An oil brake inside an artificial shin rocks on this pin at its lower end. All distances are from the pin's middle.

- The brake's foot is 38 mm wide, with a 10 mm bore right through. The pin stays fixed in it.
- Outside the foot, the pin turns in two PTFE-lined bushes of 10 mm bore, from 19.1 to 27.1 mm on either side.
- Closing caps leave room for the pin up to 27.4 mm each way.
- The brake loads the pin with up to 10.4 kN and rocks about 15 degrees at each full bend.
- For service the pin must push out sideways. Only a 4 mm hole, which runs up from the foot's underside to the pin's middle, can be reached to free it.
- Some damp gets in.
- Yearly need: 1,500.

A plain pin right through the foot gives both bushes one straight track. It is 54 mm long, which leaves 0.4 mm to each cap, and has chamfered ends for pushing in.

Each bush carries 5.2 kN on 7.4 mm of full diameter, or about 70 MPa. If the foot supports the pin evenly, which is the pessimistic case, the middle is bent by 5.2 kN x 13.3 mm = 69 N m. That is about 750 MPa with the flat allowed for. Stainless 420 hardened to 50 HRC carries this and withstands the damp. The pin is turned, then ground to 9.98 mm.

One flat, 5 mm long and 0.5 mm deep, is milled at the middle. A set screw in the 4 mm hole bears on it and stops the pin from turning or sliding. With the screw backed off, nothing stands proud, and the pin pushes out either way.

The model, in build123d:

```python
"""Pivot pin. Runs right through the damper's foot; with its set screw backed off, it pushes out."""

from collections import namedtuple
from build123d import *

Turned = namedtuple("Turned", "outside bore grooves recesses", defaults=((), (), ()))
PIVOT_PIN_D = 10
PIVOT_PIN_HALF = 27
PIVOT_FLAT = -4.5
PIVOT_FLAT_W = 5
PIVOT_PIN = Turned([(9.2, -PIVOT_PIN_HALF), (9.98, 0.5 - PIVOT_PIN_HALF), (9.98, PIVOT_PIN_HALF - 0.5), (9.2, PIVOT_PIN_HALF)])


def half_section(points):
    """The face between the axis and a turned contour."""
    spots = [(0, points[0][1]), *[(p[0] / 2, *p[1:]) for p in points], (0, points[-1][1]), (0, points[0][1])]
    with BuildSketch(mode=Mode.PRIVATE) as sketch:
        with BuildLine():
            for a, b in zip(spots, spots[1:]):
                if len(b) == 3:
                    RadiusArc(a[:2], b[:2], -b[2])
                else:
                    Line(a[:2], b)
        make_face()
    return sketch.sketch


def turned(form):
    with BuildPart(mode=Mode.PRIVATE) as piece:
        with BuildSketch(Plane.XZ):
            add(half_section(form.outside))
            if form.bore:
                add(half_section(form.bore), mode=Mode.SUBTRACT)
            for root, start, end in form.grooves:
                with Locations((root / 2, start)):
                    Rectangle(10, end - start, align=Align.MIN, mode=Mode.SUBTRACT)
            for root, start, end in form.recesses:
                with Locations((0, start)):
                    Rectangle(root / 2, end - start, align=Align.MIN, mode=Mode.SUBTRACT)
        revolve(axis=Axis.Z)
    return piece.part


with BuildPart() as pin:
    add(turned(PIVOT_PIN))
    with Locations((0, PIVOT_FLAT, 0)):
        Box(PIVOT_PIN_D, 2, PIVOT_FLAT_W, align=(Align.CENTER, Align.MAX, Align.CENTER), mode=Mode.SUBTRACT)

result = pin.part
```
